This is the visible upper body of a grill cleaning robot. We need 50,000 a year. Origin at the body's centre, z from the grate.

**Base:** seam at z 27, radius 98.6, with a 2 mm lip inside it of 97.3 mm radius. In frames turned to 284°, 44° and 164°, a brush hood of 29.6 mm radius runs along y from −13 outward, its axis at x 66.5, z 27. Screws come up at (88.5, 12.5) and (58.5, 66), seat z 33.8.

**Battery:** 37.2 x 53 x 18.8 mm, centred at (0, −2.5), underside z 65, on foam squeezed to 4 mm. Its connector snaps into a 16.1 x 7.1 mm hole at (−5, 31), panel 2 mm.

**Lid:** lobes reach 82 mm at 90°, 210° and 330°, waist 46 mm, seam z 75.5 out to 58 mm radius, then falling on a crown of 245 mm radius to z 68.3 at the lobes' tips. Screw at (0, 74), seat z 73.4; hooks 14 mm wide at x ±27.6, y −3.

**Controls:** pane 24 x 15 mm and 16 mm button, 22.4 mm apart, near (30, −65). M6 charging socket near (−77, −2), with a rubber cover of 24.2 x 8.2 mm on a 2.4 mm tether, 13 mm from the socket.

It meets steam, grease and knocks.

People see and knock this piece, and it sits well above the grate, so it is polycarbonate, moulded in a polished cavity with 2.4 mm walls.

A dome of 170 mm radius joins the round seam to a three-lobed plinth that matches the lid. The seam is a half lap: the shell's rim drops over the base's lip with 0.25 mm of play. Three notches clear the brush hoods by at least 0.2 mm.

The battery well's floor lies at z 61, which leaves the foam its 4 mm. Ribs stand 0.3 mm from the pack's sides and ends, and low fences keep the loose foam in place.

The holes for pane and button are parallel; the charging socket's is square to the dome. A shallow oblong pocket round the socket takes its cover.

Six bosses reach down to the base's screws. Two slots 14.8 mm long let the lid's hooks catch under the deck.

CAD program (CadQuery, mm):

```python
"""Top shell."""

import math
import cadquery as cq

FIRST_BRUSH = 284
THIRDS = (0, 120, 240)
AXIS_X, AXIS_Z = 66.5, 27
WALL = 2.4
BODY_R, SEAM_Z, UNDER_Z = 98.6, 27, 6
LIP_T = 1.1
LIP_H = 2
LIP_PLAY = 0.25
DOME_Z, DOME_R, DOME_DRAFT, SHOULDER_R = 75, 170, 2, 8
ARCH_R, HOOD_T, ARCH_DRAFT = 27.6, 2, 1.5
ARCH_END_Y, ARCH_NECK_Y, ARCH_NECK = -15.3, -28.5, 2.2
HOOD_PLAY = 0.2
NOTCH_PLAN = [(44.5, -83.5), (48, -73.5), (53.6, -60.5), (61, -45.3), (68.6, -31.2), (74.4, -21.6), (77.8, -17.2), (81, -16), (84.3, -18.2), (86.8, -21.6), (89.2, -25), (92, -26.8)]
NOTCH_SIDE = [(-27.2, 47), (-25.6, 41.2), (-22.6, 37), (-16.8, 32.4), (-10.5, 27.4), (-8.5, 25)]
LOBES = (90, 210, 330)
LOBE_TIP, LOBE_R, WAIST, LOBE_Z, LOBE_DRAFT = 82, 23, 46, 68, 1.5
PLINTH_BLEND, REVEAL = 2, (0.6, 0.4)
LID_Z = 92
LID_R = 245
DECK_Z = 75.5
LEDGE_R = 58
LID_HOLE_Y = 74
LID_BOSS_Z = 73.4
HOOK_X = 27.6
HOOK_Y = -3
HOOK_W = 14
WELL_W, WELL_L, WELL_Y, WELL_Z, WELL_T = 40, 68, 3.5, 61, 2
INLET_AT = (-5, 31)
INLET_HOLE = (16.1, 7.1)
BATTERY_D, BATTERY_W, BATTERY_L, BATTERY_Y, BATTERY_PLAY = 18.8, 37.2, 53, -2.5, 0.3
CUSHION = (30, 44, 5)
FENCE_H = 2
PANEL_AT, PANEL_TURN = (30, -65.3), 8
WINDOW = (24, 15)
WINDOW_U = -6
WINDOW_BEVEL = 0.5
BUTTON_U = 16.4
BUTTON_D = 16.6
PORT_AT, PORT_TURN, PORT, PORT_SINK = (-78.6, -6), 72, (24.6, 8.6), 1.6
JACK_S = 4.5
JACK_THREAD = 6
PORT_FLOOR = 1.8
TETHER_U = -13
TETHER_D = 2.6
BOSS_D = 6.4
PILOT_D = 2.4
SHELL_SCREWS = ((88.5, 12.5), (58.5, 66))
TUBE_Z = 35
TUBE_SOCKET = 1.2


def tan(angle):
    return math.tan(math.radians(angle))


def polar(radius, angle):
    return radius * math.cos(math.radians(angle)), radius * math.sin(math.radians(angle))


def dome_z(x, y, inset=0):
    """The height of the dome, or of a face that far inside it."""
    return DOME_Z - DOME_R + math.sqrt((DOME_R - inset) ** 2 - x * x - y * y)


def on_dome(x, y, turn, depth=0):
    """A plane that touches the dome, square over the point that lies that deep under it."""
    normal = (cq.Vector(x, y, dome_z(x, y, depth)) - DOME_CENTRE).normalized()
    return cq.Plane(DOME_CENTRE + normal * DOME_R, cq.Vector(*polar(1, turn + 90)).cross(normal), normal)


DOME_CENTRE = cq.Vector(0, 0, DOME_Z - DOME_R)
PANEL = on_dome(*PANEL_AT, PANEL_TURN)
PORT_FRAME = cq.Location((*PORT_AT, 0), (0, 0, 1), PORT_TURN)
JACK = on_dome(*(PORT_FRAME * cq.Location((JACK_S, 0, 0))).toTuple()[0][:2], PORT_TURN, PORT_SINK / 2)


def placed(part, points, frame=cq.Location()):
    """Copies of a part, one at each (x, y) of a frame."""
    return cq.Workplane().newObject(
        [shape.moved(frame * cq.Location((x, y, 0))) for x, y in points for shape in part.vals()]
    )


def turned(profile):
    """A profile of (radius, z) corners turned about z."""
    return cq.Workplane("XZ").polyline(profile).close().revolve(360, (0, 0, 0), (0, 1, 0))


def pin(d, start, end, draft=0.5):
    """A boss or core pin along z: d across at its start, narrowing toward its end."""
    return turned([(0, start), (d / 2, start), (d / 2 - abs(end - start) * tan(draft), end), (0, end)])


def rib(length, width, start, end, draft=0.5, corner=0):
    """A block along z: length x width at its start, narrowing toward its end."""
    outline = cq.Workplane(cq.Plane((0, 0, start), (1, 0, 0), (0, 0, end - start)))
    if corner:
        outline = outline.rect(length - 2 * corner, width - 2 * corner).offset2D(corner)
    else:
        outline = outline.rect(length, width)
    return outline.extrude(abs(end - start), taper=draft)


def crown(apex, radius, reach=100, foot=20):
    """All that lies under a spherical crown."""
    height = lambda r: apex - radius + math.sqrt(radius ** 2 - r * r)
    return (
        cq.Workplane("XZ")
        .moveTo(0, apex)
        .threePointArc((reach / 2, height(reach / 2)), (reach, height(reach)))
        .lineTo(reach, foot)
        .lineTo(0, foot)
        .close()
        .revolve(360, (0, 0, 0), (0, 1, 0))
    )


def dome_crown(inset):
    return crown(DOME_Z - inset, DOME_R - inset)


def dome(inset=0):
    """The top shell's dome with its shoulder, from the seam up."""
    foot, radius, shoulder = BODY_R - inset, DOME_R - inset, SHOULDER_R - inset
    middle = cq.Vector(0, DOME_Z - DOME_R)
    outward, upward = cq.Vector(*polar(1, DOME_DRAFT)), cq.Vector(*polar(1, DOME_DRAFT + 90))

    # Centre of the shoulder's arc, which touches both wall and dome
    reach = (cq.Vector(foot, SEAM_Z) - middle).dot(outward) - shoulder
    arm = outward * reach + upward * math.sqrt((radius - shoulder) ** 2 - reach ** 2)
    centre = middle + arm
    wall_end = centre + outward * shoulder
    bend = centre + (outward + arm.normalized()).normalized() * shoulder
    dome_end = middle + arm.normalized() * radius

    return (
        cq.Workplane("XZ")
        .moveTo(0, SEAM_Z)
        .lineTo(foot, SEAM_Z)
        .lineTo(wall_end.x, wall_end.y)
        .threePointArc((bend.x, bend.y), (dome_end.x, dome_end.y))
        .threePointArc((dome_end.x / 2, dome_z(dome_end.x / 2, 0, inset)), (0, DOME_Z - inset))
        .close()
        .revolve(360, (0, 0, 0), (0, 1, 0))
    )


def lobed(inset=0, foot=45):
    """The three-lobed column that plinth and lid share, with its draft."""
    centre = LOBE_TIP - LOBE_R
    hollow = (centre ** 2 + WAIST ** 2 - centre * WAIST - LOBE_R ** 2) / (2 * LOBE_R - 2 * WAIST + centre)
    grow = (LOBE_Z - foot) * tan(LOBE_DRAFT) - inset

    def blend(lobe, side):
        start = cq.Vector(*polar(centre, lobe))
        return start + (cq.Vector(*polar(WAIST + hollow, lobe + 60 * side)) - start).normalized() * (LOBE_R + grow)

    first = blend(LOBES[0], -1)
    outline = cq.Workplane("XY", origin=(0, 0, foot)).moveTo(first.x, first.y)
    for lobe in LOBES:
        outline = (
            outline
            .threePointArc(polar(LOBE_TIP + grow, lobe), blend(lobe, 1))
            .threePointArc(polar(WAIST + grow, lobe + 60), blend(lobe + 120, -1))
        )
    return outline.close().extrude(LID_Z + 3 - foot, taper=LOBE_DRAFT)


def under_lid(drop=0):
    """All that lies under the lid's seam: flat out to LEDGE_R, then falling with a crown toward the lobes."""
    apex = DECK_Z + LID_R - math.sqrt(LID_R ** 2 - LEDGE_R ** 2)
    return crown(apex - drop, LID_R).intersect(cq.Workplane("XY").rect(300, 300).extrude(DECK_Z - drop))


def end_wall(grow):
    return cq.Plane((AXIS_X, ARCH_END_Y + grow, UNDER_Z), (1, 0, 0), (0, 1, tan(ARCH_DRAFT)))


def arch(grow=0):
    """A brush's tunnel, open at its mouth; it necks in behind the last tufts."""
    side = [(ARCH_R + grow, -2 * BODY_R), (ARCH_R + grow, ARCH_NECK_Y), (ARCH_R + grow - ARCH_NECK, ARCH_END_Y + 4)]
    return (
        cq.Workplane("YZ", origin=(AXIS_X, 0, AXIS_Z))
        .polyline([(side[0][1], 0), *[(y, -r) for r, y in side], (side[-1][1], 0)])
        .close()
        .revolve(360, (0, 0, 0), (1, 0, 0))
        .cut(cq.Workplane(end_wall(grow)).rect(200, 200).extrude(20))
    )


def well(grow, start, end, draft=1.5):
    """The battery well, WELL_W x WELL_L on its floor."""
    flare = 2 * (start - WELL_Z) * tan(draft) + 2 * grow
    return rib(WELL_W + flare, WELL_L + flare, start, end, draft, 4 + grow).translate((0, WELL_Y, 0))


def cushion_fence(start, end):
    """Four low ribs round a loose cushion"""
    sides = [(side * (CUSHION[0] / 2 + 1.1), BATTERY_Y) for side in (-1, 1)]
    ends = [(0, BATTERY_Y + side * (CUSHION[1] / 2 + 1.1)) for side in (-1, 1)]
    return placed(rib(1.7, 10, start, end), sides).add(placed(rib(10, 1.7, start, end), ends))


def port_pocket(grow, depth):
    """The oblong seat of the charging socket's cover, down to that depth under the dome."""
    low, high = [2 * (grow + rise * tan(1)) for rise in (-12, 12)]
    return (
        cq.Workplane(cq.Plane(PORT_FRAME * cq.Location((0, 0, dome_z(*PORT_AT) - 12))))
        .slot2D(PORT[0] + low, PORT[1] + low)
        .workplane(offset=24)
        .slot2D(PORT[0] + high, PORT[1] + high)
        .loft(ruled=True)
        .cut(dome_crown(depth))
    )


def top_body():
    """The top shell's outer body: dome, plinth and deck, with all that is sunk into them from above."""
    touches_dome = lambda p: abs((p - DOME_CENTRE).Length - DOME_R) < 0.01
    body = (
        lobed()
        .intersect(under_lid())
        .union(dome())
        .edges()
        .filter(lambda e: all(touches_dome(p) and math.hypot(p.x, p.y) < LOBE_TIP + 2
                              for p in [e.positionAt(t) for t in (0, 0.5, 1)]))
        .fillet(PLINTH_BLEND)
    )
    body = (
        body
        .union(pin(BOSS_D + 0.2, LID_BOSS_Z - 4.2, LID_BOSS_Z, 1).translate((0, LID_HOLE_Y, 0)))
        .cut(pin(PILOT_D + 0.1, LID_BOSS_Z + 1, LID_BOSS_Z - 8.3).translate((0, LID_HOLE_Y, 0)))
    )

    # Ribs that hold the battery at its sides and ends
    battery_well = well(0, DECK_Z + 1, WELL_Z).cut(placed(
        rib(3.4, 1.4, WELL_Z, WELL_Z + BATTERY_D * 0.75),
        [(x * (BATTERY_W + 2 * BATTERY_PLAY + 3.4) / 2, BATTERY_Y + y * BATTERY_L / 4) for x in (-1, 1) for y in (-1, 1)],
    ))
    for side, length in ((-1, 3.2), (1, 5)):
        battery_well = battery_well.cut(placed(
            rib(1.4, length, WELL_Z, WELL_Z + BATTERY_D * 0.75),
            [(x * BATTERY_D * 0.85, BATTERY_Y + side * (BATTERY_L / 2 + BATTERY_PLAY + length / 2)) for x in (-1, 1)],
        ))
    body = (
        body
        .cut(battery_well)
        .union(cushion_fence(WELL_Z - 0.5, WELL_Z + FENCE_H))
        .cut(port_pocket(0, PORT_SINK))
    )

    # Reveal under the lid's rim
    body = body.cut(
        lobed(-1)
        .cut(lobed(REVEAL[0]))
        .intersect(under_lid(-0.5))
        .cut(under_lid(REVEAL[1]))
    )

    # Bevel round the window
    window_centre = PANEL.toWorldCoords((WINDOW_U, 0))
    return (
        body
        .cut(placed(rib(*WINDOW, -6, 1, 0, 0.8), [(WINDOW_U, 0)], cq.Location(PANEL)).cut(dome_crown(WINDOW_BEVEL + 0.1)))
        .edges()
        .filter(lambda e: touches_dome(e.positionAt(0.5))
                and (e.positionAt(0.5) - window_centre).Length < math.hypot(*WINDOW) / 2
                and abs(PANEL.toLocalCoords(e.positionAt(0.5)).y) < WINDOW[1] / 2 + 0.1)
        .chamfer(WINDOW_BEVEL)
    )


def hood_notch():
    """The cut-out of the top shell round a hood, in its brush's frame."""
    plan = (
        cq.Workplane("XY", origin=(0, 0, 55))
        .spline(NOTCH_PLAN)
        .lineTo(104, -30)
        .lineTo(104, -100)
        .lineTo(50, -100)
        .close()
    )
    face = cq.Face.makeFromWires(plan.val())
    rise = cq.Vector(0, -30 * tan(2), 30)
    side = (
        cq.Workplane("YZ", origin=(88, 0, 0))
        .spline(NOTCH_SIDE)
        .lineTo(-40, NOTCH_SIDE[-1][1])
        .lineTo(-40, NOTCH_SIDE[0][1])
        .close()
        .extrude(14)
    )
    return (
        cq.Workplane(obj=cq.Solid.extrudeLinear(face, rise))
        .union(cq.Workplane(obj=cq.Solid.extrudeLinear(face, rise * -1)))
        .union(side)
        .union(arch(HOOD_T + HOOD_PLAY))
    )


def panel_openings():
    """Window and button hole, in the frame of PANEL."""
    return placed(rib(*WINDOW, -6, 1, 0, 0.8), [(WINDOW_U, 0)]).add(placed(pin(BUTTON_D, -6, 1, 0), [(BUTTON_U, 0)]))


def port_holes():
    """The holes for the charging jack and its cover's tether, in the jack's frame."""
    return pin(JACK_THREAD + 0.2, -6, -1, 0).add(placed(pin(TETHER_D, -6, -1, 0), [(TETHER_U, 0)]))


def make_top_shell():
    brushes = [cq.Location((0, 0, 0), (0, 0, 1), FIRST_BRUSH + third) for third in THIRDS]

    hollow = (
        lobed(WALL)
        .intersect(under_lid(WALL))
        .union(dome(WALL))
        .union(pin(2 * (BODY_R - WALL + LIP_T + LIP_PLAY), SEAM_Z, SEAM_Z + LIP_H + LIP_PLAY, 3))
        .cut(well(WELL_T, DECK_Z, WELL_Z - WELL_T))
        .cut(port_pocket(1.6, PORT_SINK + PORT_FLOOR))
        .cut(pin(BOSS_D, LID_BOSS_Z, LID_BOSS_Z - 10).translate((0, LID_HOLE_Y, 0)))
    )
    # Screw bosses
    for brush in brushes:
        hollow = hollow.cut(placed(pin(BOSS_D + 0.2, TUBE_Z + 18, TUBE_Z - TUBE_SOCKET), SHELL_SCREWS, brush))
    shell = top_body().cut(hollow)

    # Rim that locates the lid at the lobes
    shell = shell.union(
        lobed(WALL + 0.2)
        .cut(lobed(WALL + 1.5))
        .intersect(under_lid(-1.8))
        .cut(under_lid(0.5))
        .cut(pin(2 * LOBE_TIP - 28, DECK_Z + 5, 40, 1))
    )

    notch = hood_notch()
    pilot = pin(PILOT_D + 0.15, TUBE_Z - TUBE_SOCKET - 1, TUBE_Z + 11, 0.25)
    for brush in brushes:
        shell = shell.cut(placed(notch, [(0, 0)], brush)).cut(placed(pilot, SHELL_SCREWS, brush))

    return (
        shell
        .cut(placed(panel_openings(), [(0, 0)], cq.Location(PANEL)))
        .cut(placed(port_holes(), [(0, 0)], cq.Location(JACK)))
        .cut(placed(
            rib(3, HOOK_W + 0.8, DECK_Z - WALL - 0.1, DECK_Z + 1, 1),
            [(side * (HOOK_X - 1.4), HOOK_Y) for side in (-1, 1)],
        ))
        .cut(placed(rib(*INLET_HOLE, WELL_Z - WELL_T - 0.1, WELL_Z + 1), [INLET_AT]))
    )


result = make_top_shell()
```
